- Forms ten sample wells in the top of an acrylamide gel while it sets, then is drawn out by hand.
- Datum: foot of the glass plates between which the gel is cast.
- Gap between the plates: 83 mm wide, 1.00 mm thick.
- The front plate has a notch 83 mm wide with its edge at 75 mm and 3 mm corner radii. The back plate goes on up to 83 mm.
- Wells: at least 30 µl each, for gel-loading tips, with at least 50 mm of gel below them.
- It may stay in place with the lid on; the lid's underside is at 93 mm.
- Suction of the gel: up to 3 N. Rinsed after use.
- 10,000 a year.

Wells with clean walls need teeth that nearly fill the gap, so the toothed part is 0.98 mm thick in a 1.00 mm gap. It is moulded in polycarbonate, flat on one side, with the melt running from the thicker spine into the teeth.

Ten teeth, 5.3 mm wide at 7.5 mm pitch, leave 2.2 mm walls of gel. A narrow tongue at each end fills the rest of the 82 mm width. The teeth are 15.5 mm long: a well holds 5.3 × 1 × 15.5 mm, about 80 µl, and 59.5 mm of gel remains below.

From the roots of the teeth up, the spine is 2.2 mm thick and 77 mm wide. It steps into the notch between the corner radii, and its shoulder stops on the notch edge, which sets the depth every time.

At 33 mm overall the comb ends at 92.5 mm: 0.5 mm under the lid, and 9.5 mm above the glass for the fingers.

The model, in build123d:

```python
"""Comb, lying on its flat side. Y runs up from the tips of the teeth, which stand 59.5 mm above the foot of the glass."""

from build123d import *

FOOTED = (Align.CENTER, Align.MIN)
NOTCH_R = 3
GEL_W = 83
GEL_T = 1
TEETH, TOOTH_PITCH, TOOTH_GAP, TOOTH_L = 10, 7.5, 2.2, 15.5
COMB_W, COMB_T, SPINE_T = 82, GEL_T - 0.02, 2.2  # gauged against the glass strips that set the gap
COMB_H = 33

with BuildPart() as comb:
    with BuildSketch():
        RectangleRounded(COMB_W, COMB_H, 1, align=FOOTED)
        with GridLocations(TOOTH_PITCH, 0, TEETH + 1, 1):
            Rectangle(TOOTH_GAP, 2 * TOOTH_L, mode=Mode.SUBTRACT)
    extrude(amount=COMB_T)
    # The spine's shoulder, at the roots of the teeth, rests in the plate's notch
    with BuildSketch():
        with Locations((0, TOOTH_L)):
            Rectangle(GEL_W - 2 * NOTCH_R, COMB_H - TOOTH_L, align=FOOTED)
    extrude(amount=SPINE_T)

result = comb.part
```
